Two equal pieces, one on each side of a lift cylinder's 20 mm wide eye, pass its push into the fork frame of a pallet truck. Taking the 20 mm cylinder pin as datum, the frame's battery tray has its front wall 55 mm behind it and its floor's underside 90 mm below, which runs back to a rear wall at 235 mm; a cross beam's underside lies 180 mm above, from the pin back to the tray. The cylinder pushes up with 15.7 kN at most. An M6 screw 18 mm above the pin holds the pin's keeper, and two fixed proximity sensors, 27 mm behind the pin, must see a level edge 45 mm below it as the frame rises. We need 300 a year.

Each plate takes half the push, 7.9 kN, at 55 mm from the tray wall, which makes 432 N m. A flat plate on edge carries that well, so it is laser cut from 10 mm S355 and welded in. The bore sees 39 MPa of bearing pressure.

The plate follows the frame around it. Its head is welded along the tray's front wall and up to the cross beam, and a 45 mm high foot runs under the tray floor to the rear wall. Only a 7 mm neck joins head and foot past the tray's corner, so the welds carry the load there.

The head's lower edge is cut level, 45 mm below the pin, and serves as the sensors' target without an extra flag. The 20 mm bores are reamed in line once both plates are welded, because the pin must pass straight through. An M6 thread above the bore takes the keeper.

The model, in build123d:

```python
"""Ram yoke, drawn lying flat: x runs back from the truck's front, y up from the floor, z through the plate.

The cylinder pin, the brief's datum, is at x 365, y 660.
"""

from math import asin, cos, degrees, radians, sin, tan
from build123d import *

RIGHT = (1, 0, 0)
BACK = (0, 1, 0)
UP = (0, 0, 1)
CUT = Mode.SUBTRACT


def at(point, z_dir=UP, x_dir=None):
    """A place with its z along z_dir. As a screw's seat, the shank points against z_dir."""
    return Plane(point, x_dir=x_dir or (BACK if abs(Vector(z_dir).X) > 0.01 else RIGHT), z_dir=z_dir).location


def swung(point, angle, about=(0, 0)):
    """A point of a plane, turned by angle and carried to about."""
    c, s = cos(radians(angle)), sin(radians(angle))
    return about[0] + point[0] * c - point[1] * s, about[1] + point[0] * s + point[1] * c


LUG_T = 10
LIFT = 120
FORK_TOP = 165
BOX_T = 5
HEEL_Y = 605
TRAY_Y = 420
TRAY_Z = 570
RAM_BEAM_Z = 840
RAISED = FORK_TOP - 85  # the lowered forks are 85 high
BULKHEAD_Y = HEEL_Y - BOX_T
LEVER_L = 200
LEVER_ANGLE = degrees(asin((RAISED - LIFT / 2) / LEVER_L))
LEVER_PIVOT = (345, 165)
LINK_PIVOT = (345, 480)
LINK_END = swung((LEVER_L, 0), LEVER_ANGLE, LINK_PIVOT)
LINK_X = 126
CLEVIS_GAP = 22
LINK_GRIP = CLEVIS_GAP + 2 * LUG_T
RAM_HEAD = (365, 580 + RAISED)
PIVOT_GRIP = 2 * LINK_X + LINK_GRIP
KEEPER_L = 18
KEEPERS = [at((grip / 2, *point), RIGHT) * Rot(0, 0, angle)
           for grip, point, angle in ((PIVOT_GRIP, LEVER_PIVOT, 45), (PIVOT_GRIP, LINK_END, 90), (LINK_GRIP, RAM_HEAD, 90))]
KEEPER_HOLES, PORTS = [[tuple((keeper * Pos(reach, 0, 0)).position)[1:] for keeper in KEEPERS] for reach in (KEEPER_L, 7.5)]
SWITCH_EDGE = RAM_HEAD[1] - 45


def closed(turns, plane):
    """A face bounded by arcs (start, middle, end) and the lines between them."""
    with BuildSketch(plane) as sketch:
        with BuildLine():
            for (start, middle, end), (following, _, _) in zip(turns, turns[1:] + turns[:1]):
                if (end - start).length > 1e-6:
                    ThreePointArc(start, middle, end)
                if (following - end).length > 1e-6:
                    Line(end, following)
        make_face()
    return sketch.sketch


def outline(points, plane=Plane.XY):
    """A polygon; a third number rounds that corner."""
    corners, turns = [Vector(*p[:2]) for p in points], []
    for k, (point, c) in enumerate(zip(points, corners)):
        a, b = (corners[k - 1] - c).normalized(), (corners[(k + 1) % len(corners)] - c).normalized()
        r, half = point[2] if len(point) > 2 else 0, radians(a.get_angle(b)) / 2
        turns.append((c + a * (r / tan(half)), c + (a + b).normalized() * (r / sin(half) - r), c + b * (r / tan(half))) if r else (c, c, c))
    return closed(turns, plane)


def plate(points, t, plane=Plane.XY, mode=Mode.ADD):
    extrude(outline(points, plane), t, dir=plane.z_dir, mode=mode)


def pierce(points, d, plane=Plane.XY):
    """Holes right through."""
    with Locations(plane), Locations(*[p[:2] for p in points]):
        Cylinder(d / 2, 5000, mode=CUT)


with BuildPart() as p:
    y, z = RAM_HEAD
    plate([(TRAY_Y, RAM_BEAM_Z), (y + 8, RAM_BEAM_Z), (y - 26, z + 20, 25), (y - 26, z - 25, 25), (y + 10, SWITCH_EDGE, 10),
        (y + 48, SWITCH_EDGE, 6), (y + 48, TRAY_Z - 45, 15), (BULKHEAD_Y, TRAY_Z - 45), (BULKHEAD_Y, TRAY_Z), (TRAY_Y, TRAY_Z, 4)], LUG_T)
    pierce([RAM_HEAD], 20)
    pierce([KEEPER_HOLES[2]], 6)

result = p.part
```
